Thin formed plastic covers close a robot's moving parts. Each needs a metal point inside, to which its side wall can be screwed from outside.

- The wall is 2 mm ABS. It rises from a flat metal base and leans inward by 3° from square.
- Base: an M4 thread, 14 mm inward from the foot of the wall's inner face.
- Wall: an M4 screw passes through it, 14 mm up from the base along the wall, square to the wall.
- The screw needs a thread that stays in place when the cover is off.
- The cover must come off and go on again many times.
- Load: a hand's pull of 50 N on the wall.
- Surroundings: factory air with oil mist, and steady shaking from fast moves.
- Quantity: 2,000 a year.

An angle bracket does this with one bend. I laser-cut it from 2 mm DC01, bend it and zinc-plate it; at 2,000 a year that needs no tool of its own.

The bend follows the cover: the upright leg leans by 3° with the wall, so that the screw pulls the plastic flat against it and doesn't bow it. The tab is 16 mm wide. Its base leg is 20 mm long and its upright stands 23 mm high, which leaves metal all round both holes.

The base leg has a 4.5 mm hole for the M4 screw. The upright has a 5.4 mm hole for a clinch nut on the inner face, since 2 mm of sheet holds under three turns of an M4 thread.

A pull of 50 N, about 13 mm above the base leg, bends that leg. With the hole taken off, the section modulus is 11.5 × 2² / 6 = 7.7 mm³, which gives about 85 MPa.

CAD program (build123d, mm):

```python
"""Cover tab. An angle that leans with a formed wall. The base is the plane x = 0, and the wall rises from it along +x; the foot of the wall's inner face lies at the origin, and the wall looks out along +y."""

import math
from build123d import *

THREAD = {3: (0.5, 3.4, 5.5, 6.5, 2.5, 2), 4: (0.7, 4.5, 7, 8, 3, 2.5), 5: (0.8, 5.5, 8.5, 9.5, 4, 3), 6: (1, 6.6, 10, 11, 5, 4),
          8: (1.25, 9, 13, 14.5, 6, 5), 10: (1.5, 11, 16, 17.5, 8, 6), 12: (1.75, 13.5, 18, 20, 10, 8)}
CLINCH_HOLE = 5.4
DRAFT = 3
TAB_L, TAB_W, TAB_T, TAB_HOLES = 22, 16, 2, (14, 14)
EAST, WEST, NORTH, SOUTH, UP, DOWN = (Vector(w) for w in ((1, 0, 0), (-1, 0, 0), (0, 1, 0), (0, -1, 0), (0, 0, 1), (0, 0, -1)))
CUT = Mode.SUBTRACT


def outline(corners):
    """A sketch through corners (u, v), or (u, v, radius) where the corner is rounded."""
    with BuildSketch() as sketch:
        Polygon(*[c[:2] for c in corners], align=None)
        for u, v, radius in (c for c in corners if len(c) > 2 and c[2]):
            fillet(sketch.vertices().sort_by_distance((u, v, 0))[0], radius)
    return sketch.sketch


def folded(path, t, radius):
    """The corners of a sheet's section, from its middle line; radius is the inner one, or a list with one for each bend."""
    points = [Vector(*p) for p in path]
    ways = [(b - a).normalized() for a, b in zip(points, points[1:])]
    radii = [0, *(radius if isinstance(radius, list) else [radius] * (len(path) - 2)), 0]
    left, right = [], []
    for p, a, b, r in zip(points, [ways[0], *ways], [*ways, ways[-1]], radii):
        across = UP.cross(a + b) * (t / 2 / (1 + a.dot(b)))
        inner = a.cross(b).Z > 0
        left.append(((p + across).X, (p + across).Y, r and r + t * (not inner)))
        right.append(((p - across).X, (p - across).Y, r and r + t * inner))
    return left + right[::-1]


def pad(axis, lo, hi, section, mode=Mode.ADD):
    """Extrudes a section from lo to hi along "x" (drawn in y, z), "y" (in x, z) or "z" (in x, y)."""
    lo, hi = sorted((lo, hi))
    plane = {"x": Plane.YZ.offset(lo), "y": Plane.XZ.offset(-hi), "z": Plane.XY.offset(lo)}[axis]
    extrude(plane * (outline(section) if isinstance(section, list) else section), hi - lo, dir=plane.z_dir, mode=mode)


def turned(profile):
    """A solid of revolution about z from (diameter, z) corners."""
    face = Face(Wire.make_polygon([(d / 2, 0, z) for d, z in profile]))
    return Solid.revolve(face, 360, Axis.Z)


def facing(point, way, across=None):
    """A place whose z axis points along way."""
    return Plane(point, x_dir=across, z_dir=way).location


def sink(spots, way, profile):
    """Cuts a hole of (diameter, depth) steps at each spot."""
    tool = turned([(0, 0), *profile, *([(0, profile[-1][1])] if profile[-1][0] else [])])
    add([tool.moved(facing(spot, way)) for spot in spots], mode=CUT)


def drilled(d, spots, way, depth):
    sink(spots, way, [(d, 0), (d, depth)])


def clinch_holes(rows, thickness):
    """Each row gives the spots that the nuts stand on, and the way that they stand out."""
    for spots, out in rows:
        drilled(CLINCH_HOLE, spots, -out, thickness)


def clearance(size, spots, way, depth, counterbore=0, countersunk=False):
    _, hole, _, wide, _, _ = THREAD[size]
    cone = 2.24 * size + 0.1
    mouth = [(wide, 0), (wide, counterbore), (hole, counterbore)] if counterbore else [(cone, 0), (hole, (cone - hole) / 2)] if countersunk else [(hole, 0)]
    sink(spots, way, [*mouth, (hole, depth)])


def tab_screw(root, out, wall):
    """Where a tab's screw meets the outside of a formed wall that leans in from root, and the way it is driven."""
    lean = math.radians(DRAFT)
    normal, along = out * math.cos(lean) + EAST * math.sin(lean), EAST * math.cos(lean) - out * math.sin(lean)
    return root + along * TAB_HOLES[1] + normal * wall, -normal


TAB_NUTS = [([spot], way) for spot, way in [tab_screw(Vector(), NORTH, -TAB_T)]]

t, lean = TAB_T, math.radians(DRAFT)
corner = (t / 2, -t / 2 / math.cos(lean) - t / 2 * math.tan(lean))
with BuildPart() as part:
    pad("z", -TAB_W / 2, TAB_W / 2, folded([(t / 2, -TAB_L + 2), corner, (corner[0] + TAB_L * math.cos(lean), corner[1] - TAB_L * math.sin(lean))], t, t))
    clearance(4, [(0, -TAB_HOLES[0], 0)], EAST, t)
    clinch_holes(TAB_NUTS, t)

result = part.part
```
